This base carries a robot arm indoors, on six M16 anchors within a 600 mm square plate; 150 are needed a year. Heights are from the floor, radii from the arm's vertical axis, angles from the connector: the turning unit's output sits at 136 mm (150 mm register, eight M10 on a 120 mm circle, screwed from below), over a cable tube's 68 × 4 mm flange, and lets grease out on an 89 mm circle; a 25 mm stop pin at 136 mm radius and 90° takes 9 kN at 163 mm height; the connector's face lies 186 mm out, centred 111 mm up (34 × 60 mm insert, four M4 at 32 × 83 mm); a battery door lies opposite, 176 mm out and 61 mm up (four M4 at 98 × 66 mm). A 328 mm skirt turns above 152 mm, with bosses that sweep 337 mm, and a crash of the arm tips the base with about 5,000 N m. An 8 mm dowel at 60 mm radius and 180° clocks the turning unit's output, a 5 mm gauge key at 0° sets the skirt's zero, and two 10 mm dowels at 195 mm radius and ±123° locate the feet. A cable bracket (two M5, 22 mm apart) and four M5 earth screws sit under the deck, and a 338 mm cover (six M5 on a 320 mm circle) closes the underside.

The base must be stiff and hold a pressed pin, but it never moves, so its weight costs no torque. Ductile iron, sand cast open side down, gives the drum, feet and pads in one piece. The drum is 356 mm across with an 11 mm wall, and ends at 150 mm, 2 mm under the skirt.

Three feet spread the anchors beyond the drum. At 5,000 N m, with at least 315 mm between a foot and the line through the other two, a foot lifts with 16 kN, or 8 kN an anchor. Two gussets brace each foot, with the anchors between them.

Under the turning unit the deck is 20 mm thick, with ribs around it. The pin sits 43 mm deep in a boss. Its 9 kN act 76 mm above the middle of that seat, which presses the mouth with about 100 MPa. A ring groove gathers the grease, and a drilled way drains it at the drum's side. The open underside gives access to the M10 screws.

The model, in CadQuery:

```python
"""Base."""

import math
import cadquery as cq

UP = (0, 0, 1)
DOWN = (0, 0, -1)
FORE = (-1, 0, 0)
AFT = (1, 0, 0)
CENTRE = ((0, 0),)

STOCK = 3
SKIM = 2
LEAD_IN = 0.5
LARGE_DOWEL = (8, 20)
ZERO = 5  # each axis has two holes or two notches of this size, one in each link: a gauge pin or key through both masters its encoder
DRILL_POINT = 140
PITCH = {3: 0.5, 4: 0.7, 5: 0.8, 6: 1, 8: 1.25, 10: 1.5, 12: 1, 14: 1.5, 16: 1.5, 25: 1.5, 32: 1.5}
TAP_DRILL = {3: 2.5, 4: 3.3, 5: 4.2, 6: 5, 8: 6.8, 10: 8.5, 14: 12.5, 25: 23.5}
CLEARANCE = {3: 3.4, 4: 4.5, 5: 5.5, 6: 6.6, 8: 9, 10: 11}


def facing(way, x=0, y=0, z=0):
    """The plane through a point that looks that way."""
    return cq.Plane(origin=(x, y, z), xDir=(0, 1, 0) if way[0] else (1, 0, 0), normal=way)


def polar(radius, angle):
    return radius * math.cos(math.radians(angle)), radius * math.sin(math.radians(angle))


def ring(circle, count, first=0):
    return tuple(polar(circle / 2, first + 360 * k / count) for k in range(count))


def grid(along, across):
    return tuple((u * along / 2, v * across / 2) for u, v in ((1, 1), (-1, 1), (-1, -1), (1, -1)))


def revolved(points):
    """Revolves (radius, z) or (radius, z, fillet) about Z."""
    outline = cq.Sketch().polygon([p[:2] for p in (*points, points[0])])
    for x, y, radius in (p for p in points if len(p) == 3):
        corner = cq.selectors.NearestToPointSelector((x, y, 0))
        outline = outline.reset().vertices(corner).fillet(radius)
    return cq.Workplane("XZ").placeSketch(outline.reset()).revolve(360, (0, 0, 0), (0, 1, 0))


def rounded(length, width, radius):
    outline = cq.Sketch().rect(length, width)
    return outline.vertices().fillet(radius).reset() if radius else outline


def bored(face, spots, points):
    """A revolved tool, square to the face at each spot."""
    tool = revolved(points).val()
    return cq.Workplane(face).pushPoints(spots).eachpoint(lambda loc: tool.moved(loc), useLocalCoordinates=True)


def point_of(d):
    return d / 2 / math.tan(math.radians(DRILL_POINT / 2))


def drilled(face, d, depth, spots=CENTRE, through=False):
    depth += 1 if through else 0
    return bored(face, spots, [(0, -depth - point_of(d)), (d / 2, -depth), (d / 2, 0), (0, 0)])


def stepped(face, d, depth, drill, drill_depth, spots):
    """A hole of full size to its depth, with the drill that opens it going deeper."""
    return bored(face, spots, [
        (0, -drill_depth - point_of(drill)), (drill / 2, -drill_depth), (drill / 2, -depth),
        (d / 2, -depth), (d / 2, 0), (0, 0),
    ])


def tapped(face, thread, depth, spots=CENTRE):
    return stepped(face, thread, depth, TAP_DRILL[thread], depth + 3 * PITCH[thread], spots)


def reamed(face, d, depth, spots=CENTRE):
    return stepped(face, d, depth, round(d - 0.2, 1), depth + 2, spots)


def flat(face, d, depth=0, spots=CENTRE, above=0):
    """Spot face or counterbore, from `above` over a face to `depth` under it."""
    top = above + 0.1 if above else 0
    return bored(face, spots, [(0, -depth), (d / 2, -depth), (d / 2, top), (0, top)])


def seat(face, d, depth):
    """H7, with a lead-in."""
    return bored(face, CENTRE, [(0, -depth), (d / 2, -depth), (d / 2, -LEAD_IN), (d / 2 + LEAD_IN, 0), (0, 0)])


def milled(face, length, width, radius, depth=0, spot=(0, 0), above=0):
    """Milled rectangle with round corners, from `above` over a face to `depth` under it."""
    outline = rounded(length, width, radius).moved(cq.Location((*spot, 0)))
    return cq.Workplane(face).workplane(offset=-depth).placeSketch(outline).extrude(depth + above + 0.1)


def joints(body, *parts):
    """The edges along which the parts of a body meet."""
    own = cq.Compound.makeCompound([e for part in parts for e in part.edges().vals()])
    return body.edges().filter(lambda e: cq.Vertex.makeVertex(*e.positionAt(0.5).toTuple()).distance(own) > 0.01)


# the reducer on the first axis; its screw ring is (circle, count, thread, first angle)
# cranks: the circle and the clear size of the three crank bores, through which grease passes
OUTPUT_D = 150
OUTPUT_RING = (120, 8, 10, 22.5)
CRANKS = (89, 10)
J1_OUTPUT_Z = 136
DRUM_D, DRUM_H, DRUM_WALL, RIM_D, RIM_H = 356, 150, 11, 372, 16
DECK_Z, DECK_UNDER, DISH_D, HUB_UNDER = 142, 125, 314, 116
FEET, FOOT_REACH, FOOT_WIDTH, FOOT_H = (0, 123, -123), 242, 124, 22
GUSSET_PITCH, GUSSET_T, GUSSET_H = 96, 12, 112
ANCHOR_X, ANCHOR_PITCH = 214, 40
ANCHORS = tuple(polar(math.hypot(ANCHOR_X, ANCHOR_PITCH / 2), a + s * math.degrees(math.atan2(ANCHOR_PITCH / 2, ANCHOR_X))) for a in FEET for s in (-1, 1))
STOP_R = 136
STOP_PIN_D = 25
STOP_PIN_Z = 65
STOP_SEAT_Z = 108
STOP_BOSS = (64, 10)
SOCKET_X, SOCKET_Z = 186, 111
SOCKET_FACE = facing(AFT, SOCKET_X, 0, SOCKET_Z)
DOOR_X = -176
DOOR_FACE = facing(FORE, DOOR_X, 0, 61)
FLOOR_FACE, FLOOR_D = facing(DOWN, z=6), 338
BRACKET_HOLES = ((-11, 20), (11, 20))
BASE_BRACKET = facing(DOWN, 100, -11, HUB_UNDER)
SIDE_SCREWS_AT = -68
SIDE_SCREW_FACE = cq.Plane(origin=(*polar(175, SIDE_SCREWS_AT), 0), xDir=UP, normal=(*polar(1, SIDE_SCREWS_AT), 0))
SIDE_SCREWS = ((39, 0), (133, 0))
BASE_SOLE = flat(facing(DOWN), 2 * FOOT_REACH + 24, above=STOCK)
FLOOR_RECESS = flat(FLOOR_FACE, FLOOR_D + 2, above=6)
FLOOR_TAPS = tapped(FLOOR_FACE, 5, 10, ring(320, 6, 30))
HUB_FACE = flat(facing(DOWN, z=HUB_UNDER), 166, above=STOCK)
EARTH_PAD = milled(facing(DOWN, z=HUB_UNDER), 66, 86, 10, spot=(94, 3), above=STOCK)
BASE_BORE = flat(facing(DOWN, z=HUB_UNDER), 52, J1_OUTPUT_Z - HUB_UNDER)
J1_OUTPUT_HOLES = drilled(facing(DOWN, z=HUB_UNDER), CLEARANCE[OUTPUT_RING[2]], DECK_Z - HUB_UNDER, ring(OUTPUT_RING[0], OUTPUT_RING[1], OUTPUT_RING[3]), through=True)
BASE_BRACKET_TAPS = tapped(BASE_BRACKET, 5, 11, BRACKET_HOLES)
EARTH_TAP = tapped(facing(DOWN, 94, 24, HUB_UNDER), 5, 11, tuple((21 - 14 * k, 0) for k in range(4)))
J1_OUTPUT_FACE = flat(facing(UP, z=DECK_Z - SKIM), 170, above=SKIM)
J1_OUTPUT_SEAT = seat(facing(UP, z=DECK_Z - SKIM), OUTPUT_D, DECK_Z - SKIM - J1_OUTPUT_Z)
TUBE_SEAT = seat(facing(UP, z=J1_OUTPUT_Z), 68, 4)
# the dowel that clocks the base on the reducer's output, between two of its screws
J1_DOWEL = reamed(facing(UP, z=J1_OUTPUT_Z), LARGE_DOWEL[0], LARGE_DOWEL[1] / 2, ((-OUTPUT_RING[0] / 2, 0),))
GREASE_GROOVE = cq.Workplane(origin=(0, 0, J1_OUTPUT_Z - 7)).circle(sum(CRANKS) / 2).circle((CRANKS[0] - CRANKS[1]) / 2).extrude(7)
J1_DRAIN_AT = 45
J1_DRAIN_PLANE = cq.Plane(origin=(*polar(170, J1_DRAIN_AT), 126), xDir=UP, normal=(*polar(1, J1_DRAIN_AT), 0))
J1_DRAIN_FACE = flat(J1_DRAIN_PLANE, 22, above=7)
J1_DRAIN_TAP = tapped(J1_DRAIN_PLANE, 14, 15)
J1_DRAIN_WAY = drilled(J1_DRAIN_PLANE, TAP_DRILL[14], 125)
J1_SUMP = flat(facing(UP, z=J1_OUTPUT_Z), 9, 15, (polar(CRANKS[0] / 2, J1_DRAIN_AT),))
STOP_PIN_SEAT = seat(facing(UP, 0, STOP_R, STOP_SEAT_Z), STOP_PIN_D, STOP_SEAT_Z - STOP_PIN_Z)
STOP_PIN_ROOM = flat(facing(UP, 0, STOP_R, STOP_SEAT_Z), 42, above=DRUM_H - STOP_SEAT_Z)
STOP_PIN_KNOCKOUT = drilled(facing(UP, 0, STOP_R, STOP_PIN_Z), 11, STOP_BOSS[1], through=True)
ANCHOR_FACES = flat(facing(UP, z=FOOT_H - SKIM), 32, 0, ANCHORS, SKIM)
ANCHOR_HOLES = drilled(facing(DOWN), 18, FOOT_H, ANCHORS, through=True)
FOOT_DOWELS = reamed(facing(DOWN), 10, 10, tuple(polar(195, a) for a in FEET[1:]))
SOCKET_PAD_TOP, DOOR_PAD_TOP = 159, 107
PAD_STOCK = 4.5  # at the foot of the drafted pads
SOCKET_FLAT = milled(SOCKET_FACE, 68, 108, 10, above=PAD_STOCK)
SOCKET_INSERT = (34, 60)
SOCKET_WINDOW_DEPTH = 24
SOCKET_WINDOW = milled(SOCKET_FACE, SOCKET_INSERT[0] + 2, SOCKET_INSERT[1] + 3, 5, SOCKET_WINDOW_DEPTH)
SOCKET_THROAT = milled(facing(AFT, SOCKET_X - SOCKET_WINDOW_DEPTH, 0, SOCKET_Z), SOCKET_INSERT[0], 30, 8, 22, (0, 7))  # in the deck, behind the upper contacts
BASE_ZERO = cq.Workplane(origin=(172, 0, SOCKET_PAD_TOP - 5)).slot2D(16, ZERO).extrude(5 + 0.1)  # a radial notch for the gauge key
SOCKET_TAPS = tapped(SOCKET_FACE, 4, 10, grid(32, 83))
DOOR_FLAT = milled(DOOR_FACE, 140, 100, 10, spot=(0, -7), above=8)
DOOR_WINDOW = milled(DOOR_FACE, 86, 68, 8, 20)
DOOR_TAPS = tapped(DOOR_FACE, 4, 8, grid(98, 66))
SIDE_SCREW_FACES = flat(SIDE_SCREW_FACE, 14, 0, SIDE_SCREWS, 4)
SIDE_SCREW_TAPS = tapped(SIDE_SCREW_FACE, 6, 11, SIDE_SCREWS)


def gusset_section(z, reach, thickness):
    return rounded(reach - 145, thickness, 4).moved(cq.Location(((reach + 145) / 2, 0, z)))


def base_outside():
    r = DRUM_D / 2
    gusset = (
        cq.Workplane()
        .placeSketch(
            gusset_section(FOOT_H - 4, FOOT_REACH - 4, GUSSET_T + 2),
            gusset_section(GUSSET_H + 8, r - 15, GUSSET_T - 2),
        )
        .loft()
    )
    gussets = [gusset.translate((0, side * GUSSET_PITCH / 2, 0)) for side in (-1, 1)]
    plate = (
        cq.Workplane(origin=(FOOT_REACH - 50, 0, -STOCK))
        .placeSketch(rounded(100, FOOT_WIDTH, 8))
        .extrude(FOOT_H + STOCK, taper=2)
        .faces(">Z").edges().fillet(3)
    )
    foot = plate.union(gussets[0]).union(gussets[1])
    foot = joints(foot, plate, *gussets).fillet(2.5)

    drum = revolved([(0, -STOCK), (RIM_D / 2, -STOCK), (RIM_D / 2 - 0.5, RIM_H, 4), (r, RIM_H, 3), (r - 2.5, DRUM_H, 7), (0, DRUM_H)])
    feet = [foot.rotate((0, 0, 0), (0, 0, 1), a) for a in FEET]
    outside = drum
    for each in feet:
        outside = outside.union(each)
    outside = joints(outside, drum, *feet).fillet(2.2)

    # for the connector and the battery door
    for x, depth, width, top in (
        (SOCKET_X + PAD_STOCK - 22 / 2, 22, 65, SOCKET_PAD_TOP),
        (DOOR_X - PAD_STOCK + 34 / 2, 34, 122, DOOR_PAD_TOP),
    ):
        pad = (
            cq.Workplane(origin=(x, 0, -STOCK))
            .placeSketch(rounded(depth, width, 6))
            .extrude(top + STOCK, taper=1)
            .faces(">Z").edges().fillet(2)
        )
        outside = outside.union(pad)
    return outside.cut(revolved([(0, DECK_Z), (DISH_D / 2 - 1, DECK_Z, 4), (DISH_D / 2 + 2, DRUM_H + 18), (0, DRUM_H + 18)]))


def boss(length, width, radius, bottom, draft):
    """A drafted block that hangs from the deck."""
    inset = (DECK_UNDER - bottom) * math.tan(math.radians(draft))
    return (
        cq.Workplane()
        .placeSketch(
            rounded(length - 2 * inset, width - 2 * inset, max(radius - inset, 0)).moved(cq.Location((0, 0, bottom))),
            rounded(length, width, radius).moved(cq.Location((0, 0, DECK_UNDER))),
        )
        .loft()
    )


def base_core():
    inner = DRUM_D / 2 - DRUM_WALL
    core = revolved([(0, -STOCK), (inner, -STOCK), (inner - 3, DECK_UNDER, 8), (84, DECK_UNDER, 4), (76, HUB_UNDER - STOCK), (0, HUB_UNDER - STOCK)])
    foot_r = 26 / 2 - (DECK_UNDER + STOCK) * math.tan(math.radians(1.5))
    columns = bored(facing(UP), ring(326, 6, 30), [(0, -STOCK), (foot_r, -STOCK), (26 / 2, DECK_UNDER), (0, DECK_UNDER)])
    core = (
        core.cut(columns)  # columns for the floor cover
        .cut(boss(58, 78, 10, HUB_UNDER - STOCK, 3).translate((94, -3, 0)))  # for bracket and earth screws
        .cut(boss(STOP_BOSS[0], 90, 30, STOP_PIN_Z - STOP_BOSS[1], 1.5).translate((0, STOP_R + 15, 0)))  # for the stop pin
        .cut(boss(110, 26, 0, HUB_UNDER - STOCK, 5).translate((120, 0, 0)).rotate((0, 0, 0), (0, 0, 1), J1_DRAIN_AT))  # round the grease drain
    )
    rib = boss(100, 11, 0, HUB_UNDER + 1, 5).translate((120, 0, 0))
    for angle in (120, 180, 240, 300):  # ribs under the deck
        core = core.cut(rib.rotate((0, 0, 0), (0, 0, 1), angle))
    return core


base = base_outside().cut(base_core())
for tool in (
    BASE_SOLE, FLOOR_RECESS, FLOOR_TAPS, HUB_FACE, EARTH_PAD, BASE_BORE, J1_OUTPUT_HOLES, BASE_BRACKET_TAPS, EARTH_TAP, ANCHOR_HOLES, FOOT_DOWELS,
    J1_OUTPUT_FACE, J1_OUTPUT_SEAT, TUBE_SEAT, J1_DOWEL, STOP_PIN_ROOM, STOP_PIN_SEAT, STOP_PIN_KNOCKOUT, BASE_ZERO, ANCHOR_FACES,
    SOCKET_FLAT, SOCKET_WINDOW, SOCKET_THROAT, SOCKET_TAPS, DOOR_FLAT, DOOR_WINDOW, DOOR_TAPS, SIDE_SCREW_FACES, SIDE_SCREW_TAPS,
    GREASE_GROOVE,
    J1_SUMP, J1_DRAIN_FACE, J1_DRAIN_WAY, J1_DRAIN_TAP,
):
    base = base.cut(tool)

result = base
```
